- Carries one motor of a folding quadcopter. Datum: hinge axis, z from the table; rotor axis 16.1 mm out.
- 800,000 a year. One shape must serve arms that fold clockwise and anticlockwise.
- Hinge: a 3.3 mm post from above with a collar at z 21.27; a floor at z 13.5 with a 6 mm spigot up to z 15.2. The body's opening ends at z 21.4.
- Lock: a sprung tooth, tip radius 0.25, seats 4.22 mm from the axis, 208° round from the arm. It spans z 14.7 to 17.1 on anticlockwise arms; mirrored, z 17.4 to 19.8 on clockwise ones.
- Motor: 7.0 mm can, 16.7 long, front face at z 24.9, pushed in from below. The propeller starts at z 26.4.
- Two 0.5 mm leads run from the motor's lower end to the hinge and out at its top.
- A foot closes it from below and brings 5 N upward, 12.7 mm from the hinge. Three 1.7 mm keys locate it; a 1.4 × 5 mm tapping screw, 8.1 mm out from the hinge and 0.4 mm toward +y, holds its 1 mm strap, whose top is at z 15.8.
- A propeller guard clips on outside.

Knuckle, beam and motor pod are one ABS moulding. The beam is a channel open below, 5.9 × 7.6 mm with 1.1 mm walls, so the leads lie inside. The foot's 64 N·mm on about 26 mm³ gives 2.5 MPa.

- **Hinge:** a 3.44 mm eye and a 6.14 mm hollow leave 0.07 a side on post and spigot. Two slots beside the eye let the leads out on either side.
- **Lock:** one groove lies below z 17.2 and its mirror image above, so each way of folding finds its own.
- **Motor:** the can stops against a 1.2 mm ring on four stays. Four ribs at 6.94 mm grip it, and the bore stays clear between them. The 1 mm wall gives between the ribs. Three slots low in the pod take the foot's keys.
- **Guard:** a hooded lug, 4.6 mm wide, on the pod's outer side needs the mould's one slide.

CAD program (FreeCAD, mm):

```python
"""Arm."""

import math

import FreeCAD as App
import Part
from FreeCAD import Vector

ROTOR = 30  # x and y of each rotor from the aircraft's middle
HINGE = 18.6  # x and y of each folding hinge from the aircraft's middle; below, the hinge is the origin
REACH = (ROTOR - HINGE) * math.sqrt(2)
WALL = 1.0
STOUT = 1.2
DRAFT, RIB_DRAFT = 1.0, 0.5
POST_D = 3.3
HINGE_PLAY = 0.07
SPIGOT_D = 6.0
DETENT_AT, DETENT_R, DETENT_FLANK, DETENT_TILT = 208, 4.22, 35, 27  # angle from the arm and radius of the seated tooth's centre; the flank that holds is the steeper
TOOTH_R = 0.25
TOOTH_SPLIT = 17.2
GROOVE_R = 0.15
BEAM_W, BEAM_TOP, BEAM_BOTTOM, CHANNEL_W, SPINE_GAP = 5.9, 21.2, 13.6, 3.7, 4.1
KNUCKLE_R, KNUCKLE_SIDE_R, KNUCKLE_EDGE = 4.35, 4.05, 0.7  # a little oval, so that the sprung tooth rests when the arm is folded
WIRE_SLOT_W, WIRE_SLOT_AT = 1.7, 120
POD_D = 9.2
POD_BOTTOM, POD_TOP = 6.6, 22.3
BORE_D, GRIP_D = 7.06, 6.94  # seat of a 7 mm coreless motor: clear at the top, and tight over four straight ribs
GRIP_RIBS, GRIP_RIB_W = (45, 125), 0.4
RING_TOP, RING_D, RING_HOLE, STAY_W = 26.1, 6.8, 4.2, 2.2
SLOT_W, SLOT_TOP = 1.7, 14.6
LUG_W, LUG_TOP, LUG_BOTTOM, LUG_OUT, LUG_TONGUE_W = 4.6, 20.9, 16.3, 5.5, 2.4
BOSS_D, FOOT_SCREW, LEDGE_X, LEDGE_GAP = 3.1, (8.1, 0.4), 11.9, 1.8
STRAP_Z = 14.8
MOTOR_FACE = RING_TOP - STOUT
SCREW_L = 5
PILOT_D = 1.1
TIP_ROOM = 0.55
ORIGIN, X, Y, Z = Vector(0, 0, 0), Vector(1, 0, 0), Vector(0, 1, 0), Vector(0, 0, 1)


def lean(height, angle=DRAFT):
    return height * math.tan(math.radians(angle))


def prism(x0, x1, y0, y1, bottom, top, taper=RIB_DRAFT):
    """A rectangle carried from one height to another and narrowing on its way."""
    inset = lean(top - bottom, taper)
    wedge = Part.makeWedge(x0, bottom, -y1, -y1 + inset, x0 + inset, x1, top, -y0, -y0 - inset, x1 - inset)
    return wedge.rotated(ORIGIN, X, 90)


def pin(d, root, tip, taper=RIB_DRAFT, seam=0):
    """A drafted round post or core pin on the z axis, d across at its tip."""
    ends = sorted([(root, d / 2 + lean(abs(tip - root), taper)), (tip, d / 2)])
    (bottom, r_bottom), (top, r_top) = ends
    return cone(r_bottom, bottom, r_top, top, seam)


def pilot(mouth, grip):
    """The core pin of a tapping screw's hole, which runs up from its mouth."""
    return pin(PILOT_D - lean(grip), mouth, mouth + grip + TIP_ROOM, 0.6)


def vee_plan(depth, radius, z, inset=0.0):
    """The knuckle's groove for the sprung tooth: a wedge with a rounded tip that points at the hinge. Drawn in the arm's axes, for an arm that folds anticlockwise."""
    flank = math.radians(DETENT_FLANK)
    apex = TOOTH_R / math.sin(flank)
    centre = radius / math.sin(flank) - apex
    r = radius - inset
    back = depth - apex - inset
    half = (back - centre) * math.tan(flank) + r / math.cos(flank)
    low = Vector(centre - r * math.sin(flank), -r * math.cos(flank), 0)
    high = Vector(low.x, -low.y, 0)
    tip = Part.Arc(high, Vector(centre - r, 0, 0), low).toShape()
    sides = Part.makePolygon([low, Vector(back, -half, 0), Vector(back, half, 0), high])
    plan = Part.Wire([tip] + sides.Edges)
    plan.Placement = App.Placement(ORIGIN, App.Rotation(Z, DETENT_AT)) * App.Placement(Vector(DETENT_R, 0, z), App.Rotation(Z, DETENT_TILT))
    return plan


def groove(start, end):
    return Part.makeLoft([
        vee_plan(1.0, GROOVE_R, start),
        vee_plan(1.0, GROOVE_R, end, lean(abs(end - start), RIB_DRAFT)),
    ], True, True)


def pod_r(z):
    return POD_D / 2 - lean(abs(BEAM_BOTTOM - z), RIB_DRAFT)


def cone(r_bottom, bottom, r_top, top, seam=0):
    """A cone on the z axis, with its seam at the given angle."""
    return Part.makeCone(r_bottom, r_top, top - bottom, Vector(0, 0, bottom)).rotated(ORIGIN, Z, seam)


def bar(x0, x1, width, bottom, top, taper=RIB_DRAFT):
    return prism(x0, x1, -width / 2, width / 2, bottom, top, taper)


def upright(points, y=0.0):
    """A face from points of x and z."""
    return Part.Face(Part.makePolygon([Vector(x, y, z) for x, z in points + points[:1]]))


def turned(face, seam):
    """A face turned about the z axis, with its seam at the given angle."""
    return face.revolve(ORIGIN, Z, 360).rotated(ORIGIN, Z, seam)


def round_feet(body, z, radius):
    """Rounds the edges that run along x at the given height."""
    edges = [e for e in body.Edges if e.BoundBox.XLength > 1 and abs(e.CenterOfMass.z - z) < 0.01]
    return body.makeFillet(radius, edges)


def motor_bore():
    """Four narrow ribs without draft grip the 7 mm can above the slots, and keep it from turning; the wall gives between them."""
    mouth = BORE_D / 2 + lean(POD_TOP - POD_BOTTOM, RIB_DRAFT)
    seat = Part.makeCylinder(BORE_D / 2, MOTOR_FACE - POD_TOP, Vector(0, 0, POD_TOP)).rotated(ORIGIN, Z, 45)
    bore = cone(mouth + 0.15, POD_BOTTOM, mouth, POD_BOTTOM + 0.4).multiFuse([
        cone(mouth, POD_BOTTOM + 0.4, BORE_D / 2, POD_TOP),
        seat,
    ])
    rib = upright([
        (mouth, SLOT_TOP - 1), (POD_D / 2, SLOT_TOP - 1), (POD_D / 2, POD_TOP),
        (GRIP_D / 2, POD_TOP), (GRIP_D / 2, SLOT_TOP),
    ], -GRIP_RIB_W / 2).extrude(Vector(0, GRIP_RIB_W, 0))
    for angle in GRIP_RIBS:
        for way in (1, -1):
            bore = bore.cut(rib.rotated(ORIGIN, Z, way * angle))
    return bore


def make_arm():
    """Knuckle, beam and motor pod in one; the same moulding serves all four corners."""
    deck = BEAM_TOP - WALL
    shoulder = BEAM_TOP - KNUCKLE_EDGE
    at_pod = Vector(REACH, 0, 0)
    at_screw = Vector(FOOT_SCREW[0], FOOT_SCREW[1], 0)

    # four stays carry the ring against which the motor is pushed
    edge_r = 0.7
    centre = Vector(pod_r(RING_TOP) - edge_r / math.tan(math.radians(45 + RIB_DRAFT / 2)), 0, RING_TOP - edge_r)
    side, middle, top = [
        centre + Vector(edge_r * math.cos(math.radians(a)), 0, edge_r * math.sin(math.radians(a)))
        for a in (RIB_DRAFT, 45, 90)
    ]
    outline = Part.makePolygon([
        top,
        Vector(RING_D / 2 - 0.5, 0, RING_TOP),
        Vector(RING_D / 2 - 0.5, 0, POD_TOP),
        Vector(pod_r(POD_TOP), 0, POD_TOP),
        side,
    ])
    cage = turned(Part.Face(Part.Wire([Part.Arc(side, middle, top).toShape()] + outline.Edges)), 45)
    stay = bar(-POD_D, POD_D, STAY_W + 0.2, POD_TOP, RING_TOP, 3)
    cage = cage.common(stay.fuse(stay.rotated(ORIGIN, Z, 90)))
    cage = cage.fuse(Part.makeCylinder(RING_D / 2, STOUT, Vector(0, 0, MOTOR_FACE)))

    # takes the clip of a propeller guard: a hood on two round-ended legs, over a tongue with a lip
    height = LUG_TOP - LUG_BOTTOM
    lug = Part.makeBox(LUG_OUT, LUG_W, height, Vector(0, -LUG_W / 2, LUG_BOTTOM))
    lug = lug.cut(Part.makeBox(LUG_OUT, LUG_W - 1.5, height, Vector(0, -(LUG_W - 1.5) / 2, LUG_BOTTOM - WALL)))
    lug = round_feet(lug, LUG_BOTTOM, 0.35)
    lug = lug.common(turned(upright([
        (0, LUG_BOTTOM), (LUG_OUT - 0.6, LUG_BOTTOM), (LUG_OUT, LUG_BOTTOM + 1.6), (LUG_OUT, LUG_TOP), (0, LUG_TOP),
    ]), 180))

    top, bottom, out = LUG_TOP - 1.6, LUG_BOTTOM - 0.8, LUG_OUT - 0.3
    tongue = Part.makeBox(LUG_OUT, LUG_TONGUE_W, top - bottom, Vector(0, -LUG_TONGUE_W / 2, bottom))
    tongue = round_feet(tongue, bottom, 0.7)
    tongue = tongue.common(turned(upright([
        (0, bottom), (out - 0.4, bottom), (out, top - 0.5), (out - 0.25, top - 0.4), (out - 0.25, top), (0, top),
    ]), 180))

    # the way of the motor's leads, open below
    spigot_r = SPIGOT_D / 2 + HINGE_PLAY
    hollow = cone(spigot_r, BEAM_BOTTOM, spigot_r - lean(deck - BEAM_BOTTOM, RIB_DRAFT), deck).multiFuse([
        bar(0, REACH, CHANNEL_W, BEAM_BOTTOM, deck),
        bar(0, REACH, SPINE_GAP + 2 * lean(BEAM_BOTTOM - POD_BOTTOM, RIB_DRAFT), POD_BOTTOM, BEAM_BOTTOM),
    ])
    hollow = hollow.cut(pin(BOSS_D, deck, STRAP_Z + WALL, seam=90).translated(at_screw))
    foot, head = STRAP_Z + WALL, BEAM_TOP + WALL
    half = (BOSS_D - 0.3) / 2
    hollow = hollow.cut(prism(-half, half, 0, CHANNEL_W, foot, head, -RIB_DRAFT).translated(at_screw))
    # two ledges take the landing from the foot's spine
    for y in (-LEDGE_GAP / 2 - 2, LEDGE_GAP / 2):
        hollow = hollow.cut(prism(LEDGE_X - WALL / 2, LEDGE_X + WALL / 2, y, y + 2, foot, head, -RIB_DRAFT))

    ovals = []
    for z, grow in (
        (BEAM_BOTTOM, lean(TOOTH_SPLIT - BEAM_BOTTOM)),
        (shoulder, lean(TOOTH_SPLIT - shoulder)),
        (BEAM_TOP, -KNUCKLE_EDGE),
    ):
        oval = Part.Ellipse(Vector(0, 0, z), KNUCKLE_R + grow, KNUCKLE_SIDE_R + grow)
        ovals.append(Part.Wire([oval.toShape()]))
    arm = Part.makeLoft(ovals, True, True)
    pod = [
        cone(pod_r(POD_BOTTOM), POD_BOTTOM, POD_D / 2, BEAM_BOTTOM),
        cone(POD_D / 2, BEAM_BOTTOM, pod_r(POD_TOP), POD_TOP, 45),
        cage,
        lug,
        tongue,
    ]
    arm = arm.multiFuse([bar(1.5, REACH, BEAM_W, BEAM_BOTTOM, BEAM_TOP)] + [s.translated(at_pod) for s in pod])

    arm = arm.cut(hollow)
    arm = arm.cut(motor_bore().translated(at_pod))
    arm = arm.cut(Part.makeCylinder(RING_HOLE / 2, STOUT, Vector(REACH, 0, MOTOR_FACE)))
    slot = bar(2, POD_D, SLOT_W + 0.15, POD_BOTTOM, SLOT_TOP)
    for angle in (-90, 0, 90):
        arm = arm.cut(slot.rotated(ORIGIN, Z, angle).translated(at_pod))

    # Eye for the post, with a slot for the leads for each way of folding
    eye = Part.makeCylinder(POST_D / 2 + HINGE_PLAY, WALL, Vector(0, 0, deck)).rotated(ORIGIN, Z, WIRE_SLOT_AT)
    wire_slot = Part.makeBox(SPIGOT_D / 2 - 0.05, WIRE_SLOT_W, WALL, Vector(0, -WIRE_SLOT_W / 2, deck))
    eye = eye.multiFuse([wire_slot.rotated(ORIGIN, Z, angle) for angle in (WIRE_SLOT_AT, -WIRE_SLOT_AT)])
    arm = arm.cut(eye)

    # Grooves of the detent, one for each way of folding
    arm = arm.cut(groove(BEAM_BOTTOM, TOOTH_SPLIT))
    arm = arm.cut(groove(BEAM_TOP, TOOTH_SPLIT).mirror(ORIGIN, Y))

    arm = arm.cut(pilot(STRAP_Z + WALL, SCREW_L - WALL).translated(at_screw))
    return arm.removeSplitter()


result = make_arm()
Part.show(result)
```
